Faint test tones in an audiometer pick up hum from a display close above. Cover the converter and attenuator on the audio board with a grounded screen, soldered to the board.

Take the middle of that circuit as datum, x along the board's rear edge. Keep 44 × 28 mm clear inside, and 5 mm of height above the board. Outside, the cover must stay within 50 × 35 mm: a screw head comes to x 25.7 on one side, and the board ends at y 18.5. The ground plane can take solder anywhere round the edge. Nothing presses on the cover once it is in place. It has to sit flat, because any gap under it leaks. We build 1,500 instruments a year, with one cover in each.

Steel screens against both electric and magnetic fields, and tinned it solders well. I use 0.5 mm DC01, laser-cut as a cross and bent down on four sides. At this volume that saves a drawing tool.

Outside it measures 46 × 30 × 6 mm, which leaves 45 × 29 × 5.5 mm inside and 2.7 mm to the screw head. All four skirts end on one plane and are soldered to the ground along their edges.

The inner bend radius is 0.5 mm. Each skirt stops 1.5 mm short of the corner: 1 mm for the neighbouring bend and 0.5 mm of relief, so the sheet doesn't tear and the skirts can't collide on the brake. The corners therefore stay open by about 1.5 mm, which is tiny against the wavelength of anything the display sends out.

CAD program (OpenSCAD, mm):

```openscad
// Shield can. A lid with four skirts, open at the corners.

$fn = 96;

SHIELD = [46, 30, 6];
SHIELD_T = 0.5;
SHIELD_R = 0.5;
SHIELD_RELIEF = 0.5;

length = SHIELD[0];
width = SHIELD[1];
high = SHIELD[2];
bend = SHIELD_R + SHIELD_T;
eps = 0.01;

// Upright outline with its two top corners rounded to r.
module arch(span, top, r, bottom = 0) {
    hull() {
        translate([-span / 2, bottom])
            square([span, top - r - bottom]);
        for (side = [-1, 1])
            translate([side * (span / 2 - r), top - r])
                circle(r = r);
    }
}

// Lid with a skirt bent down at each end of span.
module strip(span, other) {
    rotate([90, 0, 0])
        linear_extrude(height = other - 2 * (bend + SHIELD_RELIEF), center = true)
            difference() {
                arch(span, high, bend);
                arch(span - 2 * SHIELD_T, high - SHIELD_T, SHIELD_R, -eps);
            }
}

module can() {
    union() {
        strip(length, width);
        rotate([0, 0, 90])
            strip(width, length);
    }
}

can();
```
